Sixty times a year we need the central column of a hand-cranked lift. It stands on the lifting nut and pushes up the plate under the deck, sliding through a 25 mm linear ball bushing. Measure from the top of the nut's flange. A spigot on the nut, 20.9 mm across, rises 6 mm from there. The plate's underside is at 169, with a seat 25.2 mm across and 2 mm deep and a 9 mm hole for an M8 screw above it. The lifting screw, 16 mm across, comes up through the nut; at the deck's lowest position its end reaches 79. The normal load is 135 N. If the wheel is forced at the upper stop, up to 1.5 kN may press the part lengthwise.

The part is a guide outside and a sleeve inside. The ball bushing asks for a hard, ground surface, so I start from 25 mm hardened, chromed shafting and only work its ends and core.

- Length 171 mm: 169 to the plate and 2 mm into its seat.
- From below, a 17.5 mm hole runs 85 mm up. It clears the 16 mm screw by 0.75 mm all round and its end by 6 mm.
- The mouth is opened to 21 mm, 7 mm deep, so that the nut's spigot centres the ram and the load goes through the flange, not the spigot.
- The top is tapped M8, 20 mm deep, well above the hollow.

The smallest area is the ring that stands on the flange, 21 to 24 mm inside the chamfer: 106 mm². At 1.5 kN it sees 14 MPa.

CAD program (build123d, mm):

```python
"""Ram. The centre post: it stands on the nut, and the lift screw rises into it."""

from build123d import *

LEAD_IN = 0.5
PITCH = {3: 0.5, 4: 0.7, 5: 0.8, 6: 1.0, 8: 1.25, 10: 1.5}  # ISO 261
CORE = {3: 2.5, 4: 3.3, 5: 4.2, 6: 5.0, 8: 6.8, 10: 8.5}
FOOT_H = 20
CAB_H = 235
CAB_TOP = FOOT_H + CAB_H
COVER_T = 8
COVER_TOP = CAB_TOP + COVER_T
DECK_T = 8
DECK_TOP = 384
TABLE_T = 12
TABLE_Z = DECK_TOP - DECK_T - TABLE_T
POST_D = 20
RAM_D = 25
BUSHINGS = {POST_D: (32, 80, 42, 54, 43), RAM_D: (40, 59, 50, 62, 51)}  # LMK20L, LMK25: body, length, square, flange, bolt circle
BUSHING_FLANGE = 8
LIFT_UP = 4
SEAT = 2
END_THREAD = 20
TIE_TOP = COVER_TOP + BUSHING_FLANGE - BUSHINGS[POST_D][1] - LIFT_UP
NUT_FLANGE = 8
NUT_SPIGOT_D = 21
NUT_SPIGOT = 6
RAM_L, RAM_BORE, RAM_HOLLOW = TABLE_Z + SEAT - TIE_TOP - NUT_FLANGE, 17.5, 85
STAND = (Align.CENTER, Align.CENTER, Align.MIN)
HANG = (Align.CENTER, Align.CENTER, Align.MAX)
UP = (0, 0, 1)
DOWN = (0, 0, -1)


def at(x=0, y=0, z=0, way=UP):
    """A place whose z axis points that way."""
    return Location(Plane((x, y, z), x_dir=(0, way[0], 0) if way[0] else (1, 0, 0), z_dir=way))


def bore(d, depth, lead_in=0):
    Cylinder(d / 2, depth, align=HANG, mode=Mode.SUBTRACT)
    if lead_in:
        Cone(d / 2, d / 2 + lead_in, lead_in, align=HANG, mode=Mode.SUBTRACT)


def tapped(d, depth):
    """A blind thread; the tap drill goes three pitches further."""
    bore(d, depth)
    bore(CORE[d], depth + 3 * PITCH[d])


def round_bar(part, d, length, edge=LEAD_IN):
    Cylinder(d / 2, length, align=STAND)
    chamfer(part.edges().filter_by(GeomType.CIRCLE), edge)


with BuildPart() as part:
    round_bar(part, RAM_D, RAM_L)
    with Locations(at(z=RAM_L)):
        tapped(8, END_THREAD)
    with Locations(at(way=DOWN)):
        bore(RAM_BORE, RAM_HOLLOW)
        bore(NUT_SPIGOT_D, NUT_SPIGOT + 1)

result = part.part
```
